Part of a drone's upper deck has large openings for reaching the wiring, and they need a lid that keeps out rain. Take y from the fuselage's middle. The neighbours leave room from y 247 to 620 mm, and the fuselage is 220 mm wide. At y 247 stands the upright side of a mast's beam; the mast's foot overhangs the lid as far as y 251, 25 mm above the deck. The deck under the lid is flat across and falls at 2.7° toward the end.

M3 screws enter the deck 101 mm to each side of the centreline, at y 275, 435 and 595. The openings reach 84 mm to each side and lie between y 262 and 600. At y 620 the next cover has a raised middle 14 mm high, flat to ±48 mm and sloping to the deck at ±93, and the lines should run on. The lid sees sun, rain and rotor wash and comes off for service. Plan for 120 a year.

A wide lid in rotor wash needs stiffness more than strength, and it must stand sunlight. I vacuum-form it from ASA, nominally 2 mm thick. ASA weathers well, and a single simple form suits 120 parts a year.

The middle is raised by 14 to 27 mm, which stiffens the thin sheet far more than a flat lid of the same thickness. It is flat to ±48 mm and slopes down to ±93, and ends 14 mm high to meet the next cover. At its steepest the slope is about 31°, so the part lifts off the form without trouble.

Outside the slope a flat brim 17 mm wide lies on the deck, beyond the openings. Two round 3.4 mm holes and four slots in it take the screws. The lid runs from y 248 to 619, 1 mm clear of both neighbours. Its inner end, 23 mm high, passes under the mast's foot, so it comes off outer end first: up over the next cover, then outward. Bends of 12 and 20 mm radius help the sheet keep its thickness.

The sheet alone doesn't keep rain out at its ends: a slit of 1 mm is open at the mast's beam and another at the next cover, and the deck falls from the first toward the openings. So I glue a wall of closed-cell foam, 10 mm thick, into the inner end's hollow, cut 1 mm too tall so that it presses on the deck. It reaches to y 258, 4 mm short of the openings. Weatherproof tape 20 mm wide closes the outer joint; it is peeled off before the lid is lifted, and renewed after each service.

Six round holes would be too tight for the sun. ASA grows by about 0.072 mm per metre and kelvin more than the aluminium deck. At 40 K above the temperature of fitting, the outer holes, 160 mm from the middle pair, move 0.46 mm, and a round 3.4 mm hole has 0.2 mm of play. So the four outer holes are slots 3.4 mm wide and 4.4 mm long along y. Their 0.7 mm of play takes this growth and the middle pair's own 0.2 mm. The inner end moves 0.54 mm toward the mast's beam, too much for a gap of 0.5 mm, so it has 1 mm. Across the lid the holes move 0.29 mm; the raised middle bends for the 0.09 mm that their play doesn't take. The model includes neither the foam nor the tape.

The part in build123d (millimetres):

```python
"""Hatch."""

from math import acos, radians, sin, tan
from build123d import *

HALF_W = 110
MID_H = 121
KINK_Y, TAPER = 230, 2.7  # deck and belly close in from here, by this angle
SKIN = 1
COVER_T, CROWN_X, BRIM_X, COVER_SCREW_X = 2, 48, 93, 101
HATCH_RISE = [(248, 21), (340, 26), (433, 27), (526, 23), (619, 14)]
HATCH_SCREWS = (275, 435, 595)
HATCH_SLOT = 4.4  # length of the outer screws' slots: in the sun the lid grows more than the deck
CLEAR = {3: 3.4, 4: 4.5, 5: 5.5, 6: 6.6, 8: 8.4, 10: 10.5}
CUT, SIDES = Mode.SUBTRACT, (1, -1)


def outline(*corners):
    """A face through corners (u, v) or (u, v, radius)."""
    points, stops = [Vector(c[0], c[1]) for c in corners], []
    for k, corner in enumerate(corners):
        p = points[k]
        if len(corner) < 3:
            stops.append((p,))
            continue
        a, b = (points[k - 1] - p).normalized(), (points[(k + 1) % len(points)] - p).normalized()
        half = acos(a.dot(b)) / 2
        run = corner[2] / tan(half)
        stops.append((p + a * run, p + (a + b).normalized() * corner[2] * (1 / sin(half) - 1), p + b * run))
    edges = []
    for stop, following in zip(stops, stops[1:] + stops[:1]):
        if len(stop) == 3:
            edges.append(Edge.make_three_point_arc(*stop))
        if (following[0] - stop[-1]).length > 1e-6:
            edges.append(Edge.make_line(stop[-1], following[0]))
    face = Face(Wire(edges))
    return face if face.normal_at().Z > 0 else -face


def edge_height(y):
    """Half the height of the fuselage's side at y."""
    return MID_H - max(0, abs(y) - KINK_Y) * tan(radians(TAPER))


def on_flange(x, y, lift=0):
    """A place on the deck's underside, square to it."""
    slope = 0 if abs(y) < KINK_Y else TAPER if y < 0 else -TAPER
    return Pos(x, y, edge_height(y)) * Rot(slope, 0, 0) * Pos(0, 0, lift)


def cover_screws(stations, lift=0, sides=SIDES):
    return [on_flange(s * COVER_SCREW_X, y, lift) for s in sides for y in stations]


def cover_line(y, rise):
    """A cover's underside in (x, z): two flat brims and a raised crown."""
    brim = edge_height(y) + SKIN
    return [(-HALF_W, brim), (-BRIM_X, brim, 12), (-CROWN_X, brim + rise, 20), (CROWN_X, brim + rise, 20), (BRIM_X, brim, 12), (HALF_W, brim)]


def cover_section(y, rise):
    under = cover_line(y, rise)
    return Plane.XZ.offset(-y) * outline(*under, *[(p[0], p[1] + COVER_T, *p[2:]) for p in under[::-1]])


rises = HATCH_RISE
screws = HATCH_SCREWS

with BuildPart() as cover:
    loft([cover_section(y, rise) for y, rise in rises])
    with Locations(*cover_screws(screws[1:2])):  # the middle pair holds the lid in place
        Cylinder(CLEAR[3] / 2, 10, mode=CUT)
    with BuildSketch(*cover_screws(screws[::2])):
        SlotOverall(HATCH_SLOT, CLEAR[3], rotation=90)
    extrude(amount=5, mode=CUT)

# The foam wall in the inner end and the tape over the outer joint aren't drawn

result = cover.part
```
